The last gear shaft of a robot's wheel drive must carry torque out of a closed case into the wheel beside it. Heights are from the case wall's wheel-side face, positive into the case.

1. The case wall is acetal, 2 mm thick, with a 12.7 mm hole for this part to run in.
2. A steel pin, 3 mm across, fixed in the lid, runs along the axis from 17 to -7 mm. The lid's thrust face is at 11 mm.
3. Input: an acetal pinion, module 0.6, 13 teeth shifted +0.3, 17.4 mm away, at 2.6 to 8.8 mm. Ratio 3.46.
4. Output: 60 internal acetal teeth, module 0.8, 19.2 mm between axes, at -8.5 to -2.3 mm. Ratio 5.
5. Torque at motor stall: 0.24 N·m.
6. Inside the case, 14.6 mm of radius is free up to 8.8 mm. From there to 12.8 mm the larger gear on the input pinion's shaft leaves only 5 mm.
7. Dust and hair lie on the wheel side.

Quantity: 100,000 a year.

This gear meshes with acetal on both sides and turns in an acetal hole, so it is nylon, moulded in one piece.

The ratios give 45 teeth for the wheel and 12 for the pinion. The pinion has the hardest work: 0.24 / 0.0048 = 50 N on its teeth, about 38 MPa at the root over 5.5 mm of contact. A shift of +0.3 thickens those roots. Sharp corners there could double that stress, so they are rounded to 0.2 mm, which fits in the 0.3 mm that the mating teeth leave free at the root.

The pinion overhangs into the wheel, so the part needs a bearing close to it. A 12.5 mm hub between the two sets of teeth runs in the case's hole and also fills it against dust. The second bearing is the 3.12 mm bore at the lid end. From there the bore widens to 3.45 mm at the pinion's end, which lets the long core pin draw.

The wheel is recessed 3.8 mm, and a narrower groove goes 3 mm deeper into the hub, so no thick lump is left to sink.

CAD program (build123d, mm):

```python
"""Second gear. z = 0 is the pinion's free end, at -7.8 mm in the brief; +z points into the case."""

from math import acos, cos, degrees, pi, radians, sin, tan
from build123d import *

LEAD_IN = 0.3
WHEEL_STAGES = [(0.5, 14, 48), (0.6, 13, 45), (0.8, 12, 60)]  # module, pinion, wheel; the last wheel is internal
SHIFT = 0.3
BACKLASH = 0.1


def polar(centre, r, angle):
    return centre[0] + r * cos(radians(angle)), centre[1] + r * sin(radians(angle))


def disc(at, d):
    return Face(Wire.make_circle(d / 2, Plane((*at, 0))))


def ring(at, outer, inner):
    return disc(at, outer) - disc(at, inner)


def gear(module, teeth, shift, thinner=BACKLASH / 2, tip=1.0, root=1.25):
    """Involute teeth, 20 degrees, one of them on +x."""
    pitch = module * teeth / 2
    base, low, high = pitch * cos(radians(20)), pitch + module * (shift - root), pitch + module * (shift + tip)
    involute = lambda r: tan(acos(min(base / r, 1))) - acos(min(base / r, 1))
    half = lambda r: degrees((module * (pi / 2 + 2 * shift * tan(radians(20))) - thinner) / (2 * pitch) + involute(pitch) - involute(r))
    flank = [low, (max(low, base) + high) / 2 - 0.15 * module, high]
    edges = []
    for k in range(teeth):
        at = lambda r, s, n=k: polar((0, 0), r, 360 * n / teeth + s * half(r))
        edges += [Edge.make_three_point_arc(*[at(r, -1) for r in flank]), Edge.make_line(at(high, -1), at(high, 1)),
                  Edge.make_three_point_arc(*[at(r, 1) for r in flank[::-1]]), Edge.make_line(at(low, 1), at(low, -1, k + 1))]
    return Face(Wire(edges))


def drawn(outlines, start, end, draft=None):
    """Outlines extruded from z = start to end, true to size at the start and drafted toward the end: 1 degree, 0.6 if deep."""
    if draft is None:
        draft = 1 if abs(end - start) < 15 else 0.6
    solids = []
    for outline in outlines if isinstance(outlines, list) else [outlines]:
        for face in outline.faces():
            solid = Solid.extrude(Pos(Z=start) * face, (0, 0, end - start))
            if draft:
                sides = [f for f in solid.faces() if abs(f.normal_at().Z) < 0.5]
                solid = solid.draft(sides, Plane((0, 0, start), z_dir=(0, 0, end - start)), draft)
            solids.append(solid)
    return solids


def pad(outlines, start, end, draft=None):
    add(drawn(outlines, start, end, draft))


def pocket(outlines, start, end, draft=None):
    add(drawn(outlines, start, end, draft), mode=Mode.SUBTRACT)


def bosses(places, d, start, end, draft=None):
    pad([disc(at, d) for at in places], start, end, draft)


def holes(places, d, start, end, draft=0):
    pocket([disc(at, d) for at in places], start, end, draft)


def pilots(places, d, start, end):
    """Cored holes, d across at the start, with draft."""
    holes(places, d, start, end, 0.6)


def lead_ins(places, d, mouth, inward):
    """Chamfers at the mouths of bores that run toward +z (inward 1) or -z."""
    add([Solid.make_cone(d / 2 + LEAD_IN, d / 2 - 0.1, LEAD_IN + 0.1, Plane((*at, mouth), z_dir=(0, 0, inward))) for at in places], mode=Mode.SUBTRACT)


O = (0, 0)


def pinion_of(stage):
    return gear(stage[0], stage[1], SHIFT)


def wheel_of(stage):
    return gear(stage[0], stage[2], -SHIFT)


with BuildPart() as cluster:
    pad(pinion_of(WHEEL_STAGES[2]), 0, 7.7, 0)
    fillet(cluster.edges().filter_by(Axis.Z).group_by(SortBy.DISTANCE)[0], 0.2)  # the corners nearest the axis: the tooth roots
    bosses([O], 12.5, 10.2, 7.7)
    pad(wheel_of(WHEEL_STAGES[1]), 10.2, 16, 0)
    bosses([O], 6.2, 16, 18.6)
    pocket(ring(O, 22, 6.2), 16, 12.2)
    pocket(ring(O, 9.2, 6.4), 12.2, 9.2)
    pilots([O], 3.45, 0, 16)
    holes([O], 3.12, 16, 19)
    lead_ins([O], 3.12, 18.6, -1)

result = cluster.part
```
